On each steered wheel, the motor's lead lies coiled round a drum that turns 90 degrees each way. The coil needs an outer wall, so that it can't spring out toward the tyre.

Datum: the steering axis, x forward, y left. The fixed gearbox closes the coil's room from above. A turning dish, 38.6 mm across, closes it from below, 3.7 mm lower. The drum is 14 mm across and the lead 2.8 mm thick. The lead leaves the drum in a groove sunk in the dish, which runs out to the wheel under the coil and narrows on its way, to 5 mm at 21.5 mm from the axis.

M3 threads in the gearbox's underside lie at x 18 and -18, both at y 14. The heads of their screws also end the steering's turn, and must stay below the part. The lead comes from about x -31, y 31, and has to be held where it enters, so that steering never tugs at the leg. The rear unit has everything mirrored. Sand and splashes. Four a year.

The wall has to be fixed while the dish turns just under it. I make it a flat ring 3.18 mm thick. Screwed to the gearbox, it leaves 0.52 mm above the dish, far less than the 2.8 mm lead. The inside is 37.4 mm across, so the dish reaches 0.6 mm under the ring everywhere but at the lead's inlet and at the groove by which it leaves. The ring is 43 mm across. At its outer edge that groove is 5 mm wide and already holds the lead, which leaves 2.2 mm, too little for another turn of it, so the coil has no other way out.

Two ears of 7.6 mm take the M3 screws, with their heads below as steering stops.

The lead enters through a straight channel, 4 mm wide, that meets the coil along a tangent, so it never bends sharply. The channel's last 8 mm keep that width on both sides, and sealant there grips the lead. Further in it opens toward the coil, which lets the lead move as the coil tightens and loosens.

All of this is one flat outline, so it is cut by laser from 6061 plate, and the two holes are drilled in a jig. Having no upper or lower side, it serves the mirrored rear unit turned over.

The thickness is a stock size of that plate, 1/8 inch. A ring of 3.42 mm would leave only 0.28 mm above the dish, but 6061 plate isn't stocked at that, and the lead can't pass 0.52 mm either.

CAD program (CadQuery, mm):

```python
"""Lead guard. The ring round the wheel lead's coil, on the steering stops' screws. The rear one is the front one turned over"""

import math
import cadquery as cq

CLEAR = {2: 2.4, 2.5: 2.9, 3: 3.4, 4: 4.5}
LEAD_GROOVE = (4, 4.6)
BOX_STUDS = [(-18, 14), (18, 14)]  # the M3 threads in the gearbox's underside
COIL_ROOM = 37.4
GUARD_D, GUARD_T, GUARD_EAR, INLET_ANGLE, INLET_R, INLET = 43, 3.18, 7.6, 60, 16.6, (14, 22)  # the inlet is a tangent, and grips the lead over this stretch


def polar(r, angle):
    return r * math.cos(math.radians(angle)), r * math.sin(math.radians(angle)), 0


INLET_PLANE = cq.Plane(polar(INLET_R, INLET_ANGLE), polar(1, INLET_ANGLE + 90), (0, 0, 1))  # x runs out along the lead

half = LEAD_GROOVE[0] / 2

ears = cq.Workplane("XY").pushPoints(BOX_STUDS).circle(GUARD_EAR / 2).extrude(GUARD_T)
inlet = (
    cq.Workplane(INLET_PLANE)
    .center(INLET[1] / 2, 0)
    .rect(INLET[1], 2 * (half + 3))
    .extrude(GUARD_T)
    .edges("|Z")
    .fillet(1)
)
coil = cq.Workplane("XY").circle(COIL_ROOM / 2).extrude(GUARD_T)
groove = (
    cq.Workplane(INLET_PLANE)
    .polyline([
        (0, -half),
        (INLET[1] + 1, -half),
        (INLET[1] + 1, half),
        (INLET[0] - 1.5, half),
        (INLET[0] - 3.5, half + 3),
        (0, half + 3),
    ])
    .close()
    .extrude(GUARD_T)
)

guard = (
    cq.Workplane("XY")
    .circle(GUARD_D / 2)
    .extrude(GUARD_T)
    .union(ears)
    .union(inlet)
    .cut(coil)
    .cut(groove)
    .faces(">Z")
    .workplane(origin=(0, 0, 0))
    .pushPoints(BOX_STUDS)
    .hole(CLEAR[3])
)

result = guard
```
